Two belt-drive motors in a robot's forearm each need a mount that lets the belt be tensioned by shifting the motor about 1 mm either way along x. From the shaft's centre, the motor has a 60 mm square flange with a 50 mm spigot, 3 mm high, and four M5 clearance holes on a 70 mm circle; it hangs through a window 66 mm long in x and 64 mm wide, in a wall with M4 threads at x ±39, y ±16, and the pulley's hub begins 8 mm above the motor's face. The belt pulls with up to 210 N, and 600 mounts are needed a year.

The motor fits through the window, so the mount bridges it and the motor hangs behind the mount. A 6 mm S235 plate leaves 2 mm under the pulley's hub and gives the M5 screws 6 mm of thread, so no nuts are needed.

The plate is 94 mm long and rests on a 14 mm land at each end of the window. Four slots for M4 screws let it slide 1.5 mm either way. Even at 3 kN each, the screws hold 4 × 3000 × 0.15 = 1800 N by friction, far above the belt's 210 N.

Outline and slots are laser-cut. The laser leaves the centre hole at 48 mm, and it is then bored to 50 mm, because the spigot must centre the motor closely. The steel is blackened.

The model, in FreeCAD:

```python
"""Wrist motor plate, drawn upside down: its face at z = 6 lies on the wall and the motor's flange, and the pulley is below z = 0."""

import math
import FreeCAD as App
import Part
from FreeCAD import Vector

CLEAR = {3: 3.4, 4: 4.5, 5: 5.5, 6: 6.6, 8: 9, 10: 11, 12: 13.5}  # ISO 273 clearance holes
LEAD_IN = 0.5


def polar(r, angle, centre=(0, 0)):
    return centre[0] + r * math.cos(math.radians(angle)), centre[1] + r * math.sin(math.radians(angle))


def circle_of(pcd, count, first=0, centre=(0, 0)):
    return [polar(pcd / 2, first + 360 * k / count, centre) for k in range(count)]


def grid(us, vs):
    return [(u, v) for u in us for v in vs]


def lathe_solid(section):
    """The solid of a section (radius, z) about z."""
    points = [Vector(r, 0, z) for r, z in section]
    face = Part.Face(Part.makePolygon(points + points[:1]))
    return face.revolve(Vector(0, 0, 0), Vector(0, 0, 1), 360)


WRIST_MOTOR_PCD = 70
WRIST_MOTOR_SCREW = 5
WRIST_MOTOR_SPIGOT = 50
PLATE_SLOTS = grid((-39, 39), (-16, 16))  # of a motor plate, about its motor
MOTOR_PLATE = [(-37, -30.5), (37, -30.5), (47, -22), (47, 22), (37, 30.5), (-37, 30.5), (-47, 22), (-47, -22)]
CORNER_RADIUS = 4
PLATE_THICKNESS = 6


def slot(u, v, travel, r):
    """A cutter for a slot along x, through the plate."""
    a, b = Vector(u - travel, v - r, -1), Vector(u + travel, v - r, -1)
    c, d = Vector(u + travel, v + r, -1), Vector(u - travel, v + r, -1)
    wire = Part.Wire([
        Part.LineSegment(a, b).toShape(),
        Part.Arc(b, Vector(u + travel + r, v, -1), c).toShape(),
        Part.LineSegment(c, d).toShape(),
        Part.Arc(d, Vector(u - travel - r, v, -1), a).toShape(),
    ])
    return Part.Face(wire).extrude(Vector(0, 0, PLATE_THICKNESS + 2))


def motor_plate_blank():
    """Its slots let the motor move 1.5 either way, to tension the belt."""
    corners = [Vector(x, y, 0) for x, y in MOTOR_PLATE]
    blank = Part.Face(Part.makePolygon(corners + corners[:1])).extrude(Vector(0, 0, PLATE_THICKNESS))
    uprights = [e for e in blank.Edges if abs(e.CenterOfMass.z - PLATE_THICKNESS / 2) < 1e-6]
    blank = blank.makeFillet(CORNER_RADIUS, uprights)
    return blank.cut([slot(u, v, 1.5, CLEAR[4] / 2) for u, v in PLATE_SLOTS])


spigot_radius = WRIST_MOTOR_SPIGOT / 2
motor_plate_seat = lathe_solid([
    (0, -1),
    (spigot_radius, -1),
    (spigot_radius, PLATE_THICKNESS - LEAD_IN),
    (spigot_radius + LEAD_IN, PLATE_THICKNESS),
    (0, PLATE_THICKNESS),
])
motor_plate_threads = [
    Part.makeCylinder(WRIST_MOTOR_SCREW / 2, PLATE_THICKNESS + 2, Vector(x, y, -1))
    for x, y in circle_of(WRIST_MOTOR_PCD, 4, 45)
]

result = motor_plate_blank().cut([motor_plate_seat] + motor_plate_threads)
Part.show(result)
```
